On a rescue quadcopter, this half of a split clamp holds an arm tube against the mating half, which carries a leg or a motor. The tube measures 25 +0.01/−0.06 mm with a 1 mm wall; the mating half is 42 mm wide and 6 mm thick, its face stops 0.075 mm short of the tube's axis, and two M3 screws, each tightened to about 1000 N, with a 5.5 mm head or a nut 5.5 mm across flats on this half, pass 17 mm either side of that axis. A hard landing pulls the two halves apart with 320 N; there is salt spray, the screws must not be able to crush the tube, and 800 pieces are needed a year.

The two screws press with 2000 N against a pull of 320 N, so holding on is easy. Sparing the thin tube is the harder task.

This half's face also stops 0.075 mm short of the axis. The clamp closes by 0.15 mm, then metal meets metal, and more torque no longer reaches the tube. The bore is 25 mm H8. Against the smallest tube the play is 0.093 mm, so the clamp always bites first.

It is milled from flat 6061-T6 bar, 6 mm thick like its mate, drilled in a jig and left plain. Constant thickness lets one outline cut do nearly all the work.

To save mass, the back follows the tube with a 2.5 mm wall, and ears 8 mm high carry the screws. The 3 mm radius between wall and ear ends 14.25 mm from the axis, just where a screw head or the flat of a nut begins, so either sits flat. Chamfers of 0.4 mm keep the bore's edges from scoring the tube.

The model, in OpenSCAD:

```openscad
// Clamp cap.

$fn = 96;

M3_CLEAR = 3.4;
TUBE_D = 25;
CLAMP_W = 42;
CLAMP_T = 6;
CLAMP_PITCH = 34;
CLAMP_GAP = 0.15;  // the screws close it: the halves squeeze the tube to about 150 MPa, then meet, so that more torque can't crush it
CLAMP_CORNER = 2;
CLAMP_EDGE = 0.4;
CAP_WALL = 2.5;
CAP_EAR = 8;
CAP_ROOT_R = 3;

eps = 0.01;

// The tube's seat with its lead-ins, and the two screw holes.
module clamp_bore(screw_hole = M3_CLEAR) {
    r = TUBE_D / 2;
    x = CLAMP_T / 2;
    rotate([0, 90, 0])
        rotate_extrude()
            polygon([
                [0, -x - eps],
                [r + CLAMP_EDGE + eps, -x - eps],
                [r, -x + CLAMP_EDGE],
                [r, x - CLAMP_EDGE],
                [r + CLAMP_EDGE + eps, x + eps],
                [0, x + eps]
            ]);
    for (y = [-1, 1] * CLAMP_PITCH / 2)
        translate([0, y, 0])
            cylinder(d = screw_hole, h = CAP_EAR + 1);
}

module profile() {
    intersection() {
        // root fillets between the arch and the ears
        offset(r = -CAP_ROOT_R) offset(delta = CAP_ROOT_R)
            union() {
                circle(TUBE_D / 2 + CAP_WALL);
                offset(r = CLAMP_CORNER / 2) offset(delta = -CLAMP_CORNER / 2)
                    square([CLAMP_W, 2 * CAP_EAR], center = true);
            }
        translate([-CLAMP_W, CLAMP_GAP / 2])
            square([2 * CLAMP_W, CLAMP_W]);
    }
}

module cap() {
    difference() {
        rotate([90, 0, 90])
            linear_extrude(CLAMP_T, center = true)
                profile();
        clamp_bore();
    }
}

cap();
```
